A vertical lead screw stands on this block, which passes the screw's thrust into a metal frame below. Between the two lies a 5 mm PVC deck; round each M5 screw an aluminium spacer, 10 mm across and flush with the deck's top, carries the block. All heights count from the deck's top. From the screw's axis, the frame offers four M5 screws from underneath at ±18 mm lengthwise and ±10 mm across, reaching 12 mm up, and two 4 mm dowel holes at ±18 mm on the centre line.

The screw runs in an 8 × 22 × 7 mm ball bearing whose underside sits 5 mm above the deck. An 8 mm guide rod stands parallel to it, 27 mm to the left, and must not move. An upright sheet lies against the block 42 mm left of the axis, with M4 screws 9 mm either side of centre and a 4 mm dowel between, all 6 mm up. The screw pushes down with 226 N in normal work and 510 N in a stall. Yearly need: 25.

Screw and rod must stand parallel or the carriage on them will bind, so both seats belong in one piece, cut in one set-up. That points to milled aluminium.

The block is 12 mm thick: 5 mm under the bearing plus its 7 mm height. The bearing seat is 21.99 mm for a light press. Below it an 18 mm hole leaves a ledge that touches only the outer ring. In a stall, 510 N on that 126 mm² ledge is only 4 MPa.

The rod's hole is 7.98 mm, so the 8 mm rod presses in. In plan the block is 36 mm wide and runs from the upright's face to 25 mm beyond the axis, which leaves metal around all four M5 threads. These go right through and use the full thickness. Dowel seats in foot and end face set the position, and the screws only clamp.

CAD program (build123d, mm):

```python
"""Thrust block."""

from build123d import *

DOWN = (Align.CENTER, Align.CENTER, Align.MAX)
PITCH = {2: 0.4, 2.5: 0.45, 3: 0.5, 4: 0.7, 5: 0.8, 6: 1}  # ISO coarse threads
CORE = {2: 1.6, 2.5: 2.05, 3: 2.5, 4: 3.3, 5: 4.2, 6: 5}  # tap drills
LEAD_IN = 0.5
DOWEL_D = 4
DOWEL_SEAT = 6
PRESS = 0.02  # a seat in aluminium is so much under the ground part that is pressed into it
TOWER_X = 57
BOLT_Y = 10
SHEET_T = 3
UPRIGHT_X = 12
WEB = UPRIGHT_X + SHEET_T - TOWER_X  # the web's face, from the screw's axis
WEB_SCREW_Y = 9
BEARING = (8, 22, 7)  # 608-2RS
BEARING_SEAT, BEARING_SHOULDER = 21.99, 18  # M7
HOUSING_T = 12
THRUST_W = 36
THRUST_NOSE = 25
THRUST_BOLT_X = 18
ROD_D = 8
ROD_X = -27


def tapped(d, depth):
    """A blind thread and its deeper tap drill, at the current places."""
    Cylinder(d / 2, depth, align=DOWN, mode=Mode.SUBTRACT)
    Cylinder(CORE[d] / 2, depth + 3 * PITCH[d], align=DOWN, mode=Mode.SUBTRACT)


def on(origin, normal):
    """A place whose z points along the normal."""
    return Plane(origin=origin, z_dir=normal).location


def seat(d, depth=None):
    """Bores with a lead-in, at the current places."""
    CounterSinkHole(d / 2, d / 2 + LEAD_IN, depth, counter_sink_angle=90)


WEB_THREAD = 10


def web_holes(thickness):
    """Two M4 threads and a dowel hole in the end that lies on the upright."""
    with Locations(*[on((WEB, k * WEB_SCREW_Y, thickness / 2), (-1, 0, 0)) for k in (-1, 1)]):
        tapped(4, WEB_THREAD)
    with Locations(on((WEB, 0, thickness / 2), (-1, 0, 0))):
        seat(DOWEL_D - PRESS, DOWEL_SEAT)


def foot_dowels(x):
    """The seats of the two dowels that place the block on the frame."""
    with Locations(*[on((k * x, 0, 0), (0, 0, -1)) for k in (-1, 1)]):
        seat(DOWEL_D - PRESS, DOWEL_SEAT)


def bearing_seat():
    """Its shoulder meets the outer ring only."""
    with Locations((0, 0, HOUSING_T)):
        seat(BEARING_SEAT, BEARING[2])
        Hole(BEARING_SHOULDER / 2)


def shelf_outline(width, nose, radius):
    """From the upright's web to a rounded nose beyond the screw's axis."""
    with BuildSketch() as outline:
        with Locations((WEB, 0)):
            Rectangle(nose - WEB, width, align=(Align.MIN, Align.CENTER))
        fillet(outline.vertices().group_by(Axis.X)[-1], radius)
    return outline.sketch


THRUST_OUTLINE = shelf_outline(THRUST_W, THRUST_NOSE, 5)

with BuildPart() as block:
    extrude(THRUST_OUTLINE, HOUSING_T)
    bearing_seat()
    with Locations((ROD_X, 0, HOUSING_T)):
        seat(ROD_D - PRESS)
    web_holes(HOUSING_T)
    with GridLocations(2 * THRUST_BOLT_X, 2 * BOLT_Y, 2, 2):
        Hole(5 / 2)  # M5
    foot_dowels(THRUST_BOLT_X)

result = block.part
```
